One hydraulic cylinder closes both jaws of a log grapple, and its rod does the pushing. We need that rod, without its eye or piston.

Distances are from the centre of the rod's eye.

1. The eye has a flat at 22 mm, to which the rod is joined for good.
2. The piston's near face is at 302 mm. The piston is 35 mm long, bored 20.05 mm, and held by an M20 × 1.5 locknut 20 mm high.
3. Oil must not creep through the piston's bore; a 17 × 2 mm O-ring is to hand.
4. The gland's seal and wiper run on 30 mm.
5. Push is 51 kN at the relief pressure, pull 25 kN. The eyes are 600 mm apart when extended; the stroke is 200 mm.
6. Rain, grit and bark reach the rod when it is out.

Yearly need: 300.

Hard-chromed bar, sold at 30 f7, gives a running face that resists rust and needs no grinding here. In S355 it also welds to the eye. Only its ends are turned.

Buckling is no concern: a 30 mm bar 600 mm long holds about 230 kN against 51 kN.

At the eye, a 10 mm bevel leaves a core of only 10 mm, so the weld fills nearly the whole section. At the other end the bar steps down to M20 × 1.5 at 302 mm. The push goes through this shoulder, at about 190 MPa once the chamfers are deducted. A 3 mm long taper before it leads the seals on without cutting them.

The threaded end is 57 mm long: piston, nut and 2 mm over. An O-ring groove, 17 mm at the floor, lies in the middle of the piston's length. It is the weakest section in pull, with 25 kN over 227 mm², or 110 MPa. A thread relief ends where the nut begins.

The model, in CadQuery:

```python
"""Piston rod. From hard-chromed bar, 30 f7."""

import cadquery as cq

M20_FINE_D = 20
RELIEF, UNDERCUT = 3, 2.3  # thread relief: width, and diameter under the thread's
ROD_D = 30
EYE_FLAT = 22
ROD_BEVEL = 10
ROD_SHOULDER, ROD_END = 302, 359  # from the rod's eye
ROD_RING_D = 17
PISTON_L = 35

ROD_OUTSIDE = [
    (M20_FINE_D / 2 - 1, ROD_END),
    (M20_FINE_D / 2, ROD_END - 1),
    (M20_FINE_D / 2, ROD_SHOULDER),
    (ROD_D / 2 - 1, ROD_SHOULDER),
    (ROD_D / 2, ROD_SHOULDER - 3),
]
ROD_RING_S = ROD_SHOULDER + PISTON_L / 2
ROD_GROOVES = [
    (ROD_RING_D, ROD_RING_S - 1.4, 2.8),
    (M20_FINE_D - UNDERCUT, ROD_SHOULDER + PISTON_L - RELIEF, RELIEF),
]

result = (
    cq.Workplane("XZ")
    .polyline([
        (0, ROD_END),
        *ROD_OUTSIDE,
        (ROD_D / 2, EYE_FLAT + ROD_BEVEL),
        (ROD_D / 2 - ROD_BEVEL, EYE_FLAT),
        (0, EYE_FLAT),
    ])
    .close()
    .revolve(360, (0, 0, 0), (0, 1, 0))
)
for d, z, width in ROD_GROOVES:
    groove = cq.Workplane("XY", origin=(0, 0, z)).circle(ROD_D / 2).circle(d / 2).extrude(width)
    result = result.cut(groove)
```
